Two like halves close round the end of a robot's forearm and hide the wrist's linkage; with two arms a robot, that makes 400 halves a year. With the wrist's centre as datum and z toward the elbow, a 10 mm thick frame plate offers M3 threads in its edges at x ±36, z 48, and the forearm cover above ends at z 58 with an outer radius of 50.5 mm and flats at x ±48.5. The hand's 58 mm round flange, 14 mm below the centre, tilts 35° either way about each cross axis and 45° in sum over both, driven with up to 8 N m, with lugs that stand 6.5 mm above the centre out to x ±24, and two push rods come down inside at about x ±22, y 19. Everything inside is already assembled when the cuff goes on, and visitors will grip it.

The wrist is complete when the cuff arrives, so it must close from the sides. Splitting it on the plane x = 0 gives two identical halves, 0.5 mm apart at the seam, and one part number. They are powder printed in PA12, which stands gripping at 2.5 mm of wall.

The ring starts 0.5 mm below the forearm cover at a radius of 48.5 mm, 2 mm inside it but flush with its flats, and tapers to 47 mm at z 14. A lip turns in there to a radius of 39 mm, which hides the linkage. With 35° about one axis and 10° about the other the flange leans 36°, and its rim rises to 29 sin 36° − 14 cos 36° = 6 mm, so 8 mm remain below the lip, and the lugs rise inside its opening. Fingers that grip the lower edge can be crushed there: the gap between rim and lip closes from 30 mm at rest to 11 mm, and 8 N m on a lever of 20 mm press with 400 N, where a finger is allowed 140 N. The designer of the wrist's drive is therefore asked to cap it at 2.5 N m, still above its rated 2 N m, which leaves 125 N; until that is done, no visitor may grip the cuff.

One M3 × 8 screw holds each half, through a 10 mm boss that reaches in to the frame's edge. A 7 mm counterbore hides the head. But one screw doesn't keep a gripped half from turning about it: clamped with 500 N, boss and head hold 0.2 × 500 × (3.5 + 2.2) = 570 N mm, which 12 N along the arm at the seam, 48 mm out, overcome. So each half has a ledge on its outside at both seams, 10 mm long, from z 54.5 to 57.5 and out to a radius of 50 mm. Whichever way a half turns, one ledge meets the forearm cover's 2.5 mm wall after 0.5 mm, where 100 N press on 10 × 2 mm with 5 MPa. Rounded notches, 34 mm wide over both halves, open the lower edge at front and back.

The part in FreeCAD (millimetres):

```python
"""Cuff."""

import FreeCAD as App
import Part
from FreeCAD import Vector

WALL, THIN_WALL, SEAM = 3, 2.5, 0.5
LEFT = Vector(1, 0, 0)
ORIGIN = Vector(0, 0, 0)
UP = Vector(0, 0, 1)


def profile(*corners):
    """Half a section of a round piece, on the XZ plane: corners (r, z) or (r, z, chamfer)."""
    points = []
    for before, c, after in zip(corners[-1:] + corners[:-1], corners, corners[1:] + corners[:1]):
        here = Vector(c[0], 0, c[1])
        if len(c) > 2:
            for n in (before, after):
                way = (Vector(n[0], 0, n[1]) - here).normalize()
                points.append(here + way * c[2])
        else:
            points.append(here)
    return Part.Face(Part.makePolygon(points + points[:1]))


def turned(face, start, angle):
    """A face on the XZ plane, revolved about Z by angle from start."""
    return face.revolve(ORIGIN, UP, angle).rotated(ORIGIN, UP, start)


SCREW_CLEARANCE = 3.4
SCREW_HEAD = 7

FOREARM_HALF = 36
CUFF_Z = -100
CUFF_END = -144
SCREW_Z = -110


def make_cuff():
    """One of two like halves, the one toward +x. z = 0 is the forearm's roll flange, 158 mm above the wrist's centre."""
    top = CUFF_Z - SEAM
    shell = turned(profile((46, top), (48.5, top), (47, CUFF_END, 3), (39, CUFF_END), (39, CUFF_END + THIN_WALL), (44.5, CUFF_END + THIN_WALL, 1.5)), -90, 180)
    boss = Part.makeCylinder(5, 11, Vector(FOREARM_HALF, 0, SCREW_Z), LEFT)
    ledge = profile((47, top), (50, top), (50, top - 3), (47, top - 3))
    ledges = [turned(ledge, start, 12) for start in (-90, 78)]  # at the seams: they meet the forearm cover before the half can turn about its screw
    cuff = shell.multiFuse([boss] + ledges).removeSplitter()

    seam = Part.makeBox(100 + SEAM / 2, 200, 300, Vector(-100, -100, -200))
    hole = Part.makeCylinder(SCREW_CLEARANCE / 2, WALL + 0.1, Vector(FOREARM_HALF - 0.1, 0, SCREW_Z), LEFT)
    counterbore = Part.makeCylinder(SCREW_HEAD / 2, 30, Vector(FOREARM_HALF + WALL, 0, SCREW_Z), LEFT)

    # rounded opening, through front and back
    opening = Part.makeBox(34, 120, 45, Vector(-17, -60, -170))
    opening = opening.makeFillet(12, [e for e in opening.Edges if abs(e.Length - 120) < 1e-6])

    for tool in (seam, hole, counterbore, opening):
        cuff = cuff.cut(tool)
    return cuff.removeSplitter()


result = make_cuff()
Part.show(result)
```
